- Filling mouth of a 16 L chemical tank on a drone; filled many times a day from a can or hose, with room for a hand.
- Datum: the tank's outer face, z outward.
- Tank: HDPE, 3 mm wall, with a round hole of 102 mm. The joint must never leak.
- Cap: internal thread M106 x 3 from z = 9.5 to 19.5, its rim at z = 6. When shut, its flat seal (95 x 103.2 mm) would have its lower face at z = 24.0, and needs some squeeze.
- A tether ring, 104 mm inside and 2 mm thick, must turn freely under the cap and not slip off.
- 3,000 a year.

HDPE can only be welded well to itself, and a weld is the joint least likely to leak, so the neck is HDPE too and is spin-welded on. A spigot fills the 102 mm hole through the wall's 3 mm and centres the part. A flange 114 mm across and 3.5 mm thick gives the weld its area.

The bore is 96 mm, wide enough for a hand. The neck is injection moulded and its M106 x 3 thread then turned, from z = 9 to 19. That keeps the mould simple, with no unscrewing core or split line across the thread.

The top stands at z = 24.4, so the seal is squeezed by 0.4 mm on a land 3 mm wide. Below the thread a groove, 102.8 mm across, gives the tether ring room to turn; the 106 mm thread above keeps it on. At the groove, where the bore's draft has widened it to 96.4 mm, the wall is still 3.2 mm.

CAD program (CadQuery, mm):

```python
"""Filler neck. Spin-welded into the tank."""

import cadquery as cq

TANK_WALL = 3
FILLER_HOLE = 102
NECK_D = 106
NECK_BORE = 96
NECK_FLANGE = (57, 3.5)
NECK_THREAD = (9, 19)
NECK_TOP = 24.4
NECK_GROOVE = 51.4  # keeps the tether's ring under the thread


def turned(profile):
    """Revolves (radius, z) about z."""
    return cq.Workplane("XZ").polyline(profile).close().revolve(360, (0, 0, 0), (0, 1, 0))


machined = True

(flange, thick), bore, r = NECK_FLANGE, NECK_BORE / 2, NECK_D / 2
neck = turned([(bore + 0.3, -TANK_WALL), (FILLER_HOLE / 2 - 0.3, -TANK_WALL), (FILLER_HOLE / 2 - 0.1, 0), (flange, 0), (flange - 0.1, thick), (r + 0.4, thick), (r + 0.15, NECK_THREAD[1]),
               (r - 1.6, NECK_THREAD[1] + 2), (r - 1.7, NECK_TOP), (bore, NECK_TOP)])
if machined:  # the thread is cut after moulding
    neck = neck.cut(turned([(NECK_GROOVE, thick), (NECK_GROOVE, NECK_THREAD[0]), (r, NECK_THREAD[0]), (r, NECK_THREAD[1] - 2), (r - 2, NECK_THREAD[1]), (r - 2, NECK_TOP),
                            (r + 2, NECK_TOP), (r + 2, thick)]))

result = neck
```
